- A robot's turret needs a peg that hits a crush damper on the base when the base axis overruns.
- Datum: the flat underside of the turret's lug. A 22 mm reamed hole goes right up through the lug, which is 35 high.
- An M6 set screw enters that hole from the side, 17 above the datum.
- The peg travels in a slot 32 wide, whose floor lies 20 below the datum.
- It pushes a flat steel shoe whose top edge is 2 below the datum. The force is 48 kN sideways, acting up to 16 below the datum, once per crash.
- After a crash it must come out with a hammer and drift.
- Workshop air with coolant spray; 300 a year.

The force bends the peg with 48 kN × 16 mm = 768 N m at the lug's face. The hole fixes the shank at 21.94 mm, so the stress there is 768,000 / 1,037 mm³ = 741 MPa. Mild steel would fold. Hardened and tempered 42CrMo4 yields at about 750 MPa in this size. That leaves no margin, but a round section bears 1.7 times its first-yield moment before it folds, and the peg is renewed after a crash.

It is turned from bar in one piece. The head is 26 across, which gives a shoulder against the lug and leaves 3 mm each side in the slot. It is 18 long, 2 short of the slot's floor.

The shank is 34 long, 1 short of the lug's top. A groove 6.5 wide and about 1 deep at its middle takes the set screw, which only has to stop the peg from dropping out. A tapered tip starts it in the hole.

The model, in OpenSCAD:

```openscad
// Stop pin, drawn upside down: the lug's underside is z = 0, the head points to +Z and the shank to -Z.

$fn = 96;

PLAY = 0.06;
STOP_PIN = [26, 18];
STOP_SHANK = [22, 34];
STOP_GROOVE = [1, 6.5];

module stop_pin_section() {
    d = STOP_PIN[0];
    h = STOP_PIN[1];
    r = (STOP_SHANK[0] - PLAY) / 2;
    length = STOP_SHANK[1];
    polygon([
        [0, -length], [r - 0.6, -length], [r, 2 - length], [r, 0],
        [d / 2, 0], [d / 2, h - 1.5], [d / 2 - 1.5, h], [0, h]
    ]);
}

deep = STOP_GROOVE[0];
middle = -STOP_SHANK[1] / 2;

rotate_extrude()
    difference() {
        stop_pin_section();
        translate([STOP_SHANK[0] / 2 - deep / 2, middle])
            square(STOP_GROOVE, center = true);
    }
```
